Needed, 3,000 times a year: the piece that passes a robot wrist's torque, up to 16 N m when its brake catches, from its output bearing to the next link. The datum is the bearing ring's face, which has a centring recess of 19 mm diameter with screw heads 1.7 mm below the face, six M3 threads 6.5 mm deep on a 29 mm circle, the first at 30°, and a 3 mm dowel at 0° on the same circle, standing 3 mm proud. Outward from there, the next link brings a collar of 54 mm bore whose seat lies at 7 mm, with eight radial M3 countersunk screws at 3.8 mm, the first at 22.5°, that reach 5.7 mm inside the bore, and a wire tube with an 8.03 mm foot is pressed in along the axis from outside until its 10 mm shoulder stops at 3 mm.

The part is a short spigot with a floor, turned from aluminium 7075-T6 and drilled.

**Toward the bearing.** A Ø19 pilot only 1.3 mm high centres it and stays 0.4 mm off the screw heads in the recess. Six M3 screws and the dowel hold it. At 16 N m the screws share 16/0.0145 = 1,103 N, or 184 N each.

**Toward the next link.** The rim is 53.96 mm in diameter and 7 mm high, with eight radial M3 threads. At the rim each screw carries only 74 N.

**Between them.** A dish of Ø36 leaves a 3 mm floor. It is just wide enough for the M3 heads, which reach 17.25 mm from the axis. A dish 4 mm wider would break into the radial holes, behind which 1.7 mm of metal is left.

**On the axis.** An 8 mm bore runs right through, because the wire tube enters from outside. Floor and pilot together are 4.3 mm thick and, less the bore's chamfers of 0.5 and 0.3 mm, grip it over 3.5 mm.

The model, in OpenSCAD:

```openscad
// Wrist 1 output flange. The bearing ring's face is at z = -45, and outward is -z.

$fn = 96;

GAP = 0.5;  // between faces that turn past each other
PLAY = 0.04;
LEAD = 0.3;  // lead-in chamfer
RING_WALL = 2;
DOWEL_D = 3;
CLEARANCE = 3.4;  // for the M3 flange screws
SUNK_HEAD = 5.6;  // of the M3 face screws
eps = 0.1;

// The joint's sizes. Its origin lies on the joint's axis, inside the housing.
d = 63;
out = 44.5;
band = 7.5;
collar_wall = 2.5;
face_screw = [3, 8];
face_n = 8;
web = 3;
dish_d = 36;
pilot_d = 19;
flange_pcd = 29;
flange_n = 6;
tube_d = 8;

// The heights and radii that follow from them
end = -out;
collar_r = d / 2 - RING_WALL;
spigot_r = collar_r - collar_wall;
face_screw_z = SUNK_HEAD / 2 + 0.4;
flange_z = end - band;
flange_top = end - GAP;
web_z = flange_top - web;

function xy(p) = [p[0], p[1]];
function toward(a, b, size) = a + (b - a) * size / norm(b - a);

// A closed outline. A third number chamfers that corner.
module section(points) {
    n = len(points);
    polygon([
        for (k = [0 : n - 1])
            let (p = points[k], here = xy(p))
            each len(p) > 2
                ? [for (m = [k + n - 1, k + 1]) toward(here, xy(points[m % n]), p[2])]
                : [here]
    ]);
}

// The radial screws of a joint face at that radius, each with z pointing outward.
module face_screws(radius) {
    for (k = [0 : face_n - 1])
        rotate([0, 0, (k + 0.5) * 360 / face_n])
            translate([radius, 0, face_screw_z])
                rotate([0, 90, 0])
                    children();
}

// Points on a bolt circle; they straddle the x axis.
module circle_of(pcd, count) {
    for (k = [0 : count - 1])
        rotate([0, 0, (k + 0.5) * 360 / count])
            translate([pcd / 2, 0, 0])
                children();
}

// The wire tube has a stem, a thicker length that stays outside, so the bore goes right through.
module flange_profile() {
    r = spigot_r - PLAY / 2;
    dish_r = dish_d / 2;
    tube_r = tube_d / 2;
    pilot_r = (pilot_d - PLAY) / 2;
    section([
        [r, flange_z, 0.4],
        [r, flange_top, LEAD],
        [pilot_r, flange_top],
        [pilot_r, flange_top + 1.3, LEAD],
        [tube_r, flange_top + 1.3, LEAD],
        [tube_r, web_z, 0.5],
        [dish_r, web_z],
        [dish_r, flange_z, LEAD]
    ]);
}

module web_hole(diameter) {
    translate([0, 0, web_z - eps])
        cylinder(d = diameter, h = web + 2 * eps);
}

difference() {
    rotate_extrude() flange_profile();

    translate([0, 0, flange_z])
        face_screws(spigot_r + 0.1)
            translate([0, 0, -(face_screw[1] - 0.6)])
                cylinder(d = face_screw[0], h = face_screw[1] - 0.6);

    circle_of(flange_pcd, flange_n) web_hole(CLEARANCE);

    translate([flange_pcd / 2, 0, 0]) web_hole(DOWEL_D);
}
```
